Behind an opening in a drone's belly lie the plugs of its circuit boards. This part closes that opening, flush with the body, and comes off for service.

Datum: x from the centre plane, z from the tail.

- Opening: 142 mm wide, z 431 to 503, corner radius 9.
- A neighbouring cover's tongue enters the rear edge: 52 mm wide, reaching z 439. It is removed often and must not rub.
- Body surface: an ellipse 236 x 123 mm at z 440, and 226 x 123 mm at z 500.
- A ledge lies 1.05 mm under that surface, 5 mm wide at the sides and front, wider at the rear.
- Air suction up to 300 Pa; rain and sun.
- 1,500 a year.

The panel has to follow a gently curved body and weigh little. Sheet ASA, thermoformed on the body's form and trimmed on a router, does both and stands sunlight.

It is 0.9 mm thick. On a ledge 1.05 mm deep that leaves 0.15 mm for double-sided sealing tape, which holds the rim all round and peels off for service. Suction is only 300 Pa x 0.0096 m2 = 3 N, so screws aren't needed.

A gap of 1.5 mm all round makes it 139 x 69 mm and leaves 3.5 mm on the ledge at the sides. The notch for the tongue is 56.5 mm wide and reaches z 441.25, so the cover clears it by 2.25 mm. The corners where the notch meets the rear edge are rounded to 1.9 mm.

CAD program (FreeCAD, mm):

```python
"""Front panel. Covers the boards' plugs."""

import math
import FreeCAD as App
import Part
from FreeCAD import Vector

BODY_ROWS = [  # z, half width, belly, back
    (-45, 30, 6, 9), (0, 62, 1, 17), (20, 75, -6, 20), (82, 98, -24, 30), (150, 112, -39, 40), (212, 118, -49, 47), (296, 121, -57, 55), (380, 121, -60, 60), (440, 118, -61, 62),
    (500, 113, -61, 62), (540, 108, -60, 60), (575, 102, -57, 56), (632, 80, -47, 43), (660, 60, -37, 30), (677, 38, -25, 17), (685, 20, -15, 7), (688, 0, -4, -4)]
SHOULDERS, SHOULDER_FADE = [(0, 1), (290, 1), (430, 3), (520, 3), (590, 2), (660, 1), (700, 1)], (90, 135)  # z, squareness of the back (1 is an ellipse); x over which it runs out
LEADING_EDGE = [(0, 488), (186, 488), (271, 485), (346, 480), (422, 472), (516, 460), (566, 452)]  # x, z
TRAILING_EDGE = [(0, -40), (30, -27), (63, 5), (82, 26), (101, 44), (128, 56), (184, 60), (278, 67), (353, 78), (427, 95), (484, 120), (522, 147), (541, 171), (548, 183), (566, 205)]
AEROFOIL = [(-1, -7, 0), (0, 0, 0), (0.04, 0.28, 0.2), (0.15, 0.7, 0.62), (0.3, 0.95, 0.95), (0.42, 1, 1), (0.7, 0.68, 0.62), (1, 0.23, 0)]  # share of the way to the hinge, thickness squared, camber
ROOT_X, CHORD_Y, HINGE_Z, PANEL_SPAN = 129, 3, 232, 419
ROOT_THICK, TIP_THICK, CAMBER = 31, 22, 3
DIHEDRAL = 2
INCIDENCE = 1
ROOT_FILLET, FILLET_FROM, FILLET_TO, EDGE_WEDGE = 0.72, 50, 160, 0.3
BODY_STATIONS = [0, 11, 23, 35, 47, 59, 70, 81, 90, 98, 105, 111, 116, 120, 124, 128, 132, 136, 141, 147, 154, 163, 174, 189, 208]
SKIN = 0.9
REACH = 200
GAP = 1.5
FRONT_W, FRONT_Z, FRONT_R = 142, (431, 503), 9
TONGUE_W = 55
TONGUE_Z = 440.5
TONGUE_R = 6
LOCK_PAD_Z = 385
BELLY = -1


def tan(degrees):
    return math.tan(math.radians(degrees))


def curve(rows, column=1):
    """A smooth function through a column of a table, that never overshoots it and runs on straight."""
    xs, ys = [r[0] for r in rows], [r[column] for r in rows]
    rates = [(d - c) / (b - a) for a, b, c, d in zip(xs, xs[1:], ys, ys[1:])]
    slopes = [rates[0], *(2 * p * q / (p + q) if p * q > 0 else 0 for p, q in zip(rates, rates[1:])), rates[-1]]

    def at(x):
        if not xs[0] < x < xs[-1]:
            k = 0 if x <= xs[0] else -1
            return ys[k] + slopes[k] * (x - xs[k])
        k = sum(a <= x for a in xs) - 1
        h = xs[k + 1] - xs[k]
        t = (x - xs[k]) / h
        return (1 + 2 * t) * (1 - t) ** 2 * ys[k] + t * (1 - t) ** 2 * h * slopes[k] + t * t * (3 - 2 * t) * ys[k + 1] + t * t * (t - 1) * h * slopes[k + 1]
    return at


def larger(a, b, blend):
    """The larger of two values, with a fillet where they come within blend of each other."""
    return max(a, b) + max(blend - abs(a - b), 0) ** 3 / (6 * blend * blend)


def ramp(x, start, end):
    t = min(max((x - start) / (end - start), 0), 1)
    return t * t * (3 - 2 * t)


def root(square):
    return math.copysign(math.sqrt(abs(square)), square)


def crossing(f, inside, outside):
    """Where f changes sign between two values."""
    for _ in range(40):
        middle = (inside + outside) / 2
        inside, outside = (middle, outside) if (f(middle) > 0) == (f(inside) > 0) else (inside, middle)
    return inside


def wedge(half, distance, edge, slope=EDGE_WEDGE):
    """A half thickness that is brought down to a thin edge."""
    return -larger(-half, -edge - slope * distance, min(0.2 * abs(distance), 6) + 0.01)


class Skin:
    """A streamlined body, lofted through chordwise sections at stations along X. Each runs along Z from front(x) to back(x); section(x, z) gives its middle and its half thickness along Y."""

    def __init__(self, stations, section, front, back, points=32, steepest=10, land=0.55):
        self.stations, self.section, self.front, self.back, self.points, self.steepest, self.land = stations, section, front, back, points, steepest, land

    def spot(self, x, share, side):
        z = self.front(x) + (self.back(x) - self.front(x)) * (1 - math.cos(2.4 * share)) / (1 - math.cos(2.4))
        middle, half = self.section(x, z)
        return Vector(x, middle + (math.copysign(half, side * share) if share else 0), z)

    def profile(self, x, side, depth):
        """One side of a section, depth under the surface, from the leading edge back."""
        points = []
        for share in (k / self.points for k in range(self.points + 1)):
            out = Vector(side, 0, 0).cross(self.spot(x, min(share + 0.004, 1), side) - self.spot(x, share - 0.004, side))
            out.normalize()
            sweep = (self.spot(x + 0.5, share, side) - self.spot(x - 0.5, share, side)).dot(out)
            points.append(self.spot(x, share, side) - out * (depth * math.hypot(1, min(abs(sweep), self.steepest))))
        points[-1] = self.spot(x, 1, side) - Vector(0, side * depth * math.hypot(1, min(abs(sweep), self.steepest)), 0)  # the trailing edge is cut square
        if depth > 0:
            for k in range(1, 6):  # the inside of a sharp nose fills up
                points[k] = Vector(x, points[0].y + side * max(side * (points[k].y - points[0].y), 0.12 * k), min(points[k].z, points[k - 1].z - 0.03 * k))
        return points

    @staticmethod
    def spline(points, parameters, **tangents):
        line = Part.BSplineCurve()
        line.interpolate(Points=points, Parameters=[float(p) for p in parameters], **tangents)
        return line.toShape()

    def shell(self, side, depth):
        """The layer of one side down to a depth. It ends in a small trimmed land at the leading edge."""
        def section(x):
            a, b = self.profile(x, side, 0), self.profile(x, side, depth)
            corner = self.spot(x, self.land / self.points, side)
            face = self.spline([corner, *a[1:]], [self.land, *range(1, len(a))])
            inside = self.spline(b[::-1], range(len(b)), InitialTangent=b[-2] - b[-1], FinalTangent=Vector(0, -side * abs(b[1].y - b[0].y), 0))
            nose = [b[0], Vector(x, a[0].y, corner.z), corner]
            return Part.Wire([face, Part.makeLine(a[-1], b[-1]), inside, *(Part.makeLine(*ends) for ends in zip(nose, nose[1:]))])
        return Part.makeLoft([section(x) for x in self.stations], True, False, False, 8)


leading_edge, trailing_edge, fullness, arch = curve(LEADING_EDGE), curve(TRAILING_EDGE), curve(AEROFOIL), curve(AEROFOIL, 2)
body_width2 = curve([(z, w * w) for z, w, belly, back in BODY_ROWS])
body_flatness = curve([(z, (back - belly) / 2 / w) for z, w, belly, back in BODY_ROWS[:-2]])
body_middle = curve([(z, (belly + back) / 2) for z, w, belly, back in BODY_ROWS])


def camber_line(z, share):
    return (z - HINGE_Z) * tan(INCIDENCE) + CAMBER * arch(min(max(share, 0), 1))


def airframe_section(x, z):
    """The elliptic body, blended into the wing."""
    x = abs(x)
    share, edge = (leading_edge(x) - z) / (leading_edge(x) - HINGE_Z), SKIN + 0.1
    half = (ROOT_THICK + (TIP_THICK - ROOT_THICK) * (x - ROOT_X) / PANEL_SPAN) / 2
    wing = half ** 2 * fullness(share) if share < 1 else (edge + (half * root(fullness(1)) - edge) * (z - trailing_edge(x)) / (HINGE_Z - trailing_edge(x))) ** 2
    depth2 = body_flatness(z) ** 2 * body_width2(z)
    both = root(larger(depth2 - (body_flatness(z) * x) ** 2, wing, ROOT_FILLET * max(depth2, 1)))
    outboard = ramp(x, FILLET_FROM, FILLET_TO)
    return body_middle(z) * (1 - outboard) + (CHORD_Y + (x - ROOT_X) * tan(DIHEDRAL) + camber_line(z, share)) * outboard, wedge(both, z - trailing_edge(x), edge)


squareness = curve(SHOULDERS)


def body_section(x, z):
    """The airframe's section, with square shoulders over the battery bay."""
    (middle, half), crown = airframe_section(x, z), max(airframe_section(0, z)[1], 1)
    share = min(max(half / crown, 0), 1)
    rise = crown * (1 - share - (1 - share) ** squareness(z)) * (1 - ramp(abs(x), *SHOULDER_FADE))
    return middle + rise / 2, half + rise / 2


fronts = {}


def airframe_front(x):
    if x not in fronts:
        fronts[x] = crossing(lambda z: airframe_section(x, z)[1], HINGE_Z, BODY_ROWS[-1][0] + 1)
    return fronts[x]


BODY = Skin([-x for x in BODY_STATIONS[:0:-1]] + BODY_STATIONS, body_section, airframe_front, lambda x: trailing_edge(abs(x)))


def window(width, span, radius, inset=0):
    """A block along Y with rounded corners."""
    block = Part.makeBox(width - 2 * inset, 2 * REACH, span[1] - span[0] - 2 * inset, Vector(-width / 2 + inset, -REACH, span[0] + inset))
    return block.makeFillet(max(radius - inset, 2), [e for e in block.Edges if e.BoundBox.YLength > REACH])


def tongue_plan(inset):
    return window(TONGUE_W, (LOCK_PAD_Z, TONGUE_Z), TONGUE_R, inset)


plan = window(FRONT_W, FRONT_Z, FRONT_R, GAP).cut(tongue_plan(-GAP / 2))
mouth = [e for e in plan.Edges if e.BoundBox.YLength > REACH
         and abs(e.CenterOfMass.z - FRONT_Z[0] - GAP) < 0.01 and abs(e.CenterOfMass.x) < TONGUE_W]
plan = plan.makeFillet(1.9, mouth)

result = BODY.shell(BELLY, SKIN).common(plan)
Part.show(result)
```
